This piece carries the lower end of a vertical ball screw that lifts a robot's arm, and fixes the screw's height. Datum: the screw's axis, with y toward the frame.

Neighbours:
- Frame: two upright seats at y = 7, from x = 29 to 55.5 on each side, with M5 threads at x = ±38 and seats for 4 mm dowels, 8 deep, at x = ±47.5, all at one height, 10 mm below the block's top. The dowel seat at x = -47.5 is a round hole, and the one at x = 47.5 a slot with 1 mm of room along x. Between the seats runs a channel 58 wide, with its floor at y = 22.
- Bearings: a face-to-face pair, 12 x 28 x 8 each. The pair is 15.8 to 16 thick, and a cap with four M4 screws at (±13.5, ±13.5) clamps its outer rings from above.
- A spacer 17 across turns below the bearings.
- Two rubber buffers with M4 studs, 7.5 long, stand on top at (±56, -29), and are 15 across.

Load: 1,000 N along the screw, either way. The rails start 10 mm above the block's top. Needed: 200 a year.

The bearings set the middle of the block and the buffers its ears. I mill it from 6061 plate, 20 mm thick, in two set-ups, and drill the cross holes in a jig, where the two for the dowels are also reamed to 3.98 mm.

The bearing seat is 28 H7 and 15.7 mm deep, so the pair stands 0.1 to 0.3 mm proud and the cap presses on the rings, not on the block. Under it a 24 mm bore leaves a 2 mm ledge for the outer ring and clears the spacer. The body reaches from y = -20 to y = 20, which keeps 6 mm of wall round the seat and stays 2 mm off the channel's floor.

Friction under two M5 screws should not decide the screw's height, so two 4 mm dowels pressed into the back take the load: 500 N each, or 500 / 12.6 = 40 MPa in shear. The ears run out to x = ±65 and are tapped M4 for the buffers.

The model, in build123d:

```python
"""Bearing block."""

from math import hypot
from build123d import *

def grid(x, y, centre=(0, 0)):
    """The four corners (+-x, +-y) about a centre."""
    return [(centre[0] + i * x, centre[1] + j * y) for i in (-1, 1) for j in (-1, 1)]


def pair(x, y):
    return [(-x, y), (x, y)]


PITCH = {3: 0.5, 4: 0.7, 5: 0.8, 6: 1.0}
CLEAR = {3: 3.4, 4: 4.5, 5: 5.5, 6: 6.6}
DOWEL_TIGHT = 3.98
LEAD_IN = 0.5
NIP = 0.3  # so far a pair of bearings of the full 16 stands proud of its seat, for the cap to clamp
RAIL_X = 48
RAIL_Y = 106
RAIL_W = 15
SHOULDER_X = RAIL_X + RAIL_W / 2  # the rails lie against these shoulders
SCREW_Y = 99
ANVIL_FRONT, ANVIL_DOWEL_X = 79, 47.5
ANVIL_SCREW_X, BUFFERS = 38, pair(56, 70)
BEARING_BLOCK_T = 20
THRUST_SEAT = 28
CAP_SCREWS = grid(13.5, 13.5)


def top(points, z):
    """Places on a face that looks up."""
    return [Pos(x, y, z) for x, y in points]


def front(points, y, way=-1):
    """Places (x, z) on a face that looks along -y, or along +y."""
    return [Pos(x, y, z) * Rot(-90 * way, 0, 0) for x, z in points]


def about(points, x, y=0):
    return [(u + x, v + y) for u, v in points]


def chamfered(profile):
    """Corners (d, z) of a turned section, from a list in which (d, z, c) is a corner with a chamfer c."""
    corners = []
    for k, (d, z, *c) in enumerate(profile):
        for other in (profile[k - 1], profile[(k + 1) % len(profile)]) if c else ():
            share = c[0] / hypot((other[0] - d) / 2, other[1] - z)
            corners.append((d + (other[0] - d) * share, z + (other[1] - z) * share))
        corners += [] if c else [(d, z)]
    return corners


def section(profile):
    """The half section of a round piece, to revolve about z."""
    return Face(Wire.make_polygon([(d / 2, 0, z) for d, z in chamfered(profile)]))


def outline(corners):
    """A flat shape through corners (x, y); (x, y, r) is a rounded one."""
    face = Face(Wire.make_polygon([c[:2] for c in corners]))
    for x, y, *r in corners:
        if r and r[0]:
            face = face.fillet_2d(r[0], [face.vertices().sort_by_distance((x, y, 0))[0]])
    return face if face.normal_at().Z > 0 else -face


def whole(half):
    """Corners of a shape that is symmetric about y, from its right half."""
    return half[1:-1] + [(-x, *rest) for x, *rest in half[-2:0:-1]]


def cut(profile, places):
    tool = Solid.revolve(section(profile), 360, Axis.Z)
    with Locations(*places):
        add(tool, mode=Mode.SUBTRACT)


def drill(d, depth, places, blind=False):
    cut([(0, 0), (d, 0), (d, -depth), (0, -depth - 0.3 * d * blind)], places)


def tap(m, depth, places, through=False):
    """A tapped hole; a blind one is drilled four pitches deeper than its thread."""
    core, end = m - PITCH[m], depth + 4 * PITCH[m]
    cut([(0, 0), (m, 0), (m, -depth)] + ([(0, -depth)] if through else [(core, -depth), (core, -end), (0, -end - 0.3 * core)]), places)


def seat(d, depth, places):
    """A bore that fits, with its lead-in."""
    cut([(0, 0), (d + 2 * LEAD_IN, 0), (d, -LEAD_IN), (d, -depth), (0, -depth)], places)


def anvil(thickness, heel):
    """The block's outline, whose heels lie on the frame's seats, and the holes for two screws into the frame."""
    half = [(0, ANVIL_FRONT), (47, ANVIL_FRONT, 3.5), (47, 62, 2), (65, 62, 2), (65, 98, 2), (heel, 98, 3.5), (heel, RAIL_Y, 0.5), (32, RAIL_Y, 0), (27, RAIL_Y - 2.5, 3), (26, 119, 2), (0, 119)]
    extrude(outline([(x, y - SCREW_Y, *r) for x, y, *r in whole(half)]), thickness)
    drill(CLEAR[5], RAIL_Y - ANVIL_FRONT, front(pair(ANVIL_SCREW_X, thickness / 2), ANVIL_FRONT - SCREW_Y))


with BuildPart() as block:
    anvil(BEARING_BLOCK_T, SHOULDER_X - 1.5)
    drill(DOWEL_TIGHT, 8, front(pair(ANVIL_DOWEL_X, BEARING_BLOCK_T / 2), RAIL_Y - SCREW_Y, 1), blind=True)  # the dowels place the screw, and take the lift's load
    seat(THRUST_SEAT, 16 - NIP, top([(0, 0)], BEARING_BLOCK_T))  # for two bearings
    drill(24, BEARING_BLOCK_T, top([(0, 0)], BEARING_BLOCK_T))
    tap(4, 9, top(CAP_SCREWS, BEARING_BLOCK_T))
    tap(4, 9, top(about(BUFFERS, 0, -SCREW_Y), BEARING_BLOCK_T))

result = block.part
```
